A flush steel hatch on a robot's cabinet is held by magnets and has no edge to get hold of. Give it something to pull by, with about 20 N straight outward.

Take the centre of the hatch's front face as datum.

- Hatch: 284 wide and 105 high, 1.5 thick, so its top edge is 52.5 up. Vent holes fill the middle up to 34 above the datum.
- Casing above the hatch: flush with it within 1 mm as far as 66 up, then falling away. It is not fixed to the hatch and may be overlapped.
- Workbenches come as close as 22 in front of the hatch, so stay within 15.

It is handled with bare fingers, a few times a week. The hatch is painted and should not need new holes. Quantity: 50 a year.

With no new holes allowed, the pull is bonded on. It is a small tab of sintered PA12, painted with the hatch's colour. No tool is worth making for 50.

The tab is 22 mm wide, 26 high and 5 thick. Its lower 10 mm lie on the hatch, between the vents and the top edge. The other 16 mm stand up over the casing, where finger and thumb can take it by its two 5 mm deep sides.

The bond area is 22 × 10 mm. A pull of 20 N acting 15 mm above its middle gives 300 N mm over 367 mm³. With the direct pull that makes about 0.9 MPa at the edge, which a structural adhesive bears.

The upper part is hollowed from the front, open at the top, leaving a 1.5 mm floor between 3 mm rims. At 5 mm proud it stays well behind the bench line.

CAD program (build123d, mm):

```python
"""Hatch pull."""

from functools import cache
from build123d import *

HATCH_H = 105
ALONG_Z = Plane.XY
CUT = Mode.SUBTRACT


def prism(sketch, a, b, on=ALONG_Z, mode=Mode.ADD):
    """Extrudes a sketch from a to b along a plane's normal."""
    extrude(on.offset(min(a, b)).location * sketch, abs(b - a), dir=on.z_dir, mode=mode)


def pad(w, h, r=0, at=(0, 0)):
    with BuildSketch(mode=Mode.PRIVATE) as sketch, Locations(at):
        RectangleRounded(w, h, r) if r else Rectangle(w, h)
    return sketch.sketch


@cache
def make_hatch_pull():
    with BuildPart() as pull:
        prism(pad(22, 26, 3, (0, HATCH_H / 2 + 3)), 0, 5)
        prism(pad(16, 14, 2, (0, HATCH_H / 2 + 10)), 1.5, 5, mode=CUT)
    return pull.part


result = make_hatch_pull()
```
